Two links of a claw finger swing about one fixed axle on the palm. The axle is wanted at 2,000 a year.

Datum: upper face of the palm, a 2 mm aluminium plate with a reamed 4.5 mm hole.
- The links are 2 mm thick with 4.5 mm eyes. The lower one lies from 0.9 to 2.9 mm above the palm, the upper one from 6.5 to 8.5 mm, with a loose 3.5 mm spacer between them.
- Both must stay free however tightly the axle is fastened; M3 screws here are set to 0.7 N m. The palm is open to a tool from above and below.
- Each link pulls sideways with up to 11 N.
- The other finger's axle stands 10 mm away.
- The axle must stand by itself while the links are dropped over it.
- It runs dry.

An M3 screw from above, with a lock nut under the palm, holds the axle. It must not clamp the links, so the axle is a hollow post that takes the whole clamping force. Brass C360 turns quickly and runs dry against aluminium.

From below it has a 4.53 mm seat, pressed into the palm's hole so that the post stands alone. The seat is 1.8 mm long, 0.2 short of the palm's thickness, so the nut pulls on the palm and not on the post's end. Next comes a foot of 8 x 0.8 mm, which keeps the post square and leaves 2 mm to its neighbour. The 4.46 mm journal above is 7.9 mm long. Links and spacer take 7.5 of that, so they keep 0.4 mm of end play.

The bore is 3.1 mm. At the foot the links' pull gives 11 x 6.7 + 11 x 1.1 = 86 N mm, about 13 MPa in bending. Both ends are tapered for entry.

CAD program (FreeCAD, mm):

```python
"""Guide post, its lower end on z = 0; the palm's upper face lies at z = 1.8.
The levels below count from the bottom of the claw's servo, 39 mm under that face."""

import FreeCAD as App
import Part
from FreeCAD import Vector

SHEET = 2
M3_FIT = 3.1
PIVOT_PLAY = 0.2
SERVO_H = 37
HORN_Z = 45.5
PALM_TOP = SERVO_H + SHEET
JOURNAL_D = 4.46
SEAT_D = 4.53
SEAT_SHORT = 0.2
BUSH_TAPER = (0.15, 0.4)
GUIDE_FOOT = (8, 0.8)
POST_SEAT = (SEAT_D, SHEET - SEAT_SHORT)

narrow, long = BUSH_TAPER
seat_top = POST_SEAT[1]
foot_top = seat_top + GUIDE_FOOT[1]
top = seat_top + HORN_Z + SHEET + PIVOT_PLAY - PALM_TOP

# (radius, z) along the outside from the lower end, with a lead-in at both ends
outline = [
    (SEAT_D / 2 - narrow, 0),
    (SEAT_D / 2, long),
    (SEAT_D / 2, seat_top),
    (GUIDE_FOOT[0] / 2, seat_top),
    (GUIDE_FOOT[0] / 2, foot_top),
    (JOURNAL_D / 2, foot_top),
    (JOURNAL_D / 2, top - long),
    (JOURNAL_D / 2 - narrow, top),
]
profile = [(M3_FIT / 2, 0), *outline, (M3_FIT / 2, top), (M3_FIT / 2, 0)]
face = Part.Face(Part.makePolygon([Vector(r, 0, z) for r, z in profile]))

result = face.revolve(Vector(0, 0, 0), Vector(0, 0, 1), 360)
Part.show(result)
```
